The lower housing of a laboratory chiller needs a cover on its left and right, 5,000 a year in all, that keeps the cooling air on its way from front to rear; other instruments may stand against it, and hands reach under its foot. Measured from the housing's middle plane, front and bench, the frame's end faces lie 24.5 and 433.5 mm back, with fixings 97 mm out at 50 and 240 mm high at both ends, and grilles 220 mm wide later cover these ends from 23.5 mm outwards. The frame's sides are 106 mm out and its floor is 12 mm above the bench, while at the top the cover must close the shoulder, below 283 mm, up to a recessed wall 95 mm out.

Both ends of the frame have the same fixings, so a panel that is symmetrical front to back fits either side when turned round. One drawing then covers all 5,000.

I make it from 1 mm stainless sheet, laser-cut and folded, with no vents, since a neighbour could block them and air would leave its path. It is 411 mm long. The end flanges lie on the frame's end faces and reach in to 90 mm from the middle, which takes in the screws. Their four 4 mm holes end up behind the grilles, so no screw shows.

The top folds inwards over the shoulder and stops 0.8 mm short of the recessed wall. Short reliefs separate this bend from those of the end flanges.

At the foot, 5 mm above the bench, a bare edge would meet the fingers. An open hem turns it in and up, and its edge ends 1.5 mm under the level of the floor. The hem doesn't cover everything, though: the end flanges' lower edges stay bare 8.5 mm above the bench, 3.5 mm below the floor, and a fingertip can still find them, as well as the hem's cut edge and ends. So I have all of these deburred and rounded by 0.3 mm. This is done on the flat blank, because a tool hardly gets into the hem's 2 mm gap after folding.

CAD program (CadQuery, mm):

```python
"""Side panel."""

import cadquery as cq

WIDTH = 220
DEPTH = 458
SKIRT = 5
SHOULDER = 283
SKIN, SKIN_X, SKIN_R = 1, WIDTH / 2 - 0.5, 4.5  # stainless panels: thickness, outer face, radius inside the long edges
BEND_R, RELIEF = 1.5, 1.5  # radius inside the end flanges' bends, height of the reliefs
HEM_R = 1
HEM_H = 5.5
DEBURR = 0.3  # rounds the edges that fingers reach, on the flat blank
GRILLE_T = 23.5
WAIST_X = 95
CLEAR = 4
COND_Z = 135

PANEL_SCREWS = [(97, z) for z in (50, 240)]

top, ends, lap = SHOULDER - 0.5, (GRILLE_T, DEPTH - GRILLE_T), 90
knee, inset = top - SKIN - SKIN_R - RELIEF, SKIN + BEND_R + 1  # relief where the bends meet


def wrap(start, end):
    """The side with its end flanges, from start to end in height."""
    outer = BEND_R + SKIN
    return (
        cq.Workplane("XY", origin=(0, 0, start))
        .moveTo(lap, ends[0])
        .lineTo(SKIN_X - outer, ends[0])
        .tangentArcPoint((outer, outer))
        .lineTo(SKIN_X, ends[1] - outer)
        .tangentArcPoint((-outer, outer))
        .lineTo(lap, ends[1])
        .lineTo(lap, ends[1] - SKIN)
        .lineTo(SKIN_X - outer, ends[1] - SKIN)
        .tangentArcPoint((BEND_R, -BEND_R))
        .lineTo(SKIN_X - SKIN, ends[0] + outer)
        .tangentArcPoint((-BEND_R, -BEND_R))
        .lineTo(lap, ends[0] + SKIN)
        .close()
        .extrude(end - start)
    )


def shoulder(foot, start, end):
    """The long top edge, bent inwards, with its side reaching down to foot."""
    outer = SKIN_R + SKIN
    return (
        cq.Workplane("XZ", origin=(0, start, 0))
        .moveTo(SKIN_X, foot)
        .lineTo(SKIN_X, top - outer)
        .tangentArcPoint((-outer, outer))
        .lineTo(WAIST_X + 0.8, top)
        .lineTo(WAIST_X + 0.8, top - SKIN)
        .lineTo(SKIN_X - outer, top - SKIN)
        .tangentArcPoint((SKIN_R, -SKIN_R))
        .lineTo(SKIN_X - SKIN, foot)
        .close()
        .extrude(start - end)
    )


def hem(foot, start, end):
    """The foot of a stainless panel, turned in and up"""
    outer = HEM_R + SKIN
    inner = SKIN_X - 2 * outer
    return (
        cq.Workplane("XZ", origin=(0, start, 0))
        .moveTo(inner, foot + HEM_H)
        .lineTo(inner, foot + outer)
        .tangentArcPoint((2 * outer, 0))
        .lineTo(SKIN_X, foot + 3 * HEM_H)
        .lineTo(SKIN_X - SKIN, foot + 3 * HEM_H)
        .lineTo(SKIN_X - SKIN, foot + outer)
        .tangentArcPoint((-2 * HEM_R, 0))
        .lineTo(inner + SKIN, foot + HEM_H)
        .close()
        .extrude(start - end)
    )


screw_holes = cq.Workplane("XZ").pushPoints(PANEL_SCREWS).circle(CLEAR / 2).extrude(-DEPTH)

panel = (
    wrap(SKIRT + SKIN + HEM_R + RELIEF, knee - RELIEF)
    .union(shoulder(COND_Z, ends[0] + inset, ends[1] - inset))
    .union(shoulder(knee, ends[0] + 0.3, ends[1] - 0.3))
    .union(hem(SKIRT, ends[0] + inset, ends[1] - inset))
    .cut(screw_holes)
)

# a fingertip finds the edges under the end flanges, and the hem's cut edge and ends; the inside corners between flanges and hem stay
low = cq.selectors.BoxSelector((0, 0, 0), (WIDTH, DEPTH, SKIRT + 2 * HEM_H))
inside = cq.selectors.BoxSelector((SKIN_X - 0.6 * SKIN, 0, 0), (SKIN_X - 0.4 * SKIN, DEPTH, DEPTH))
panel = panel.faces("|Y or |Z").faces(low).edges(-inside).fillet(DEBURR)

result = panel
```
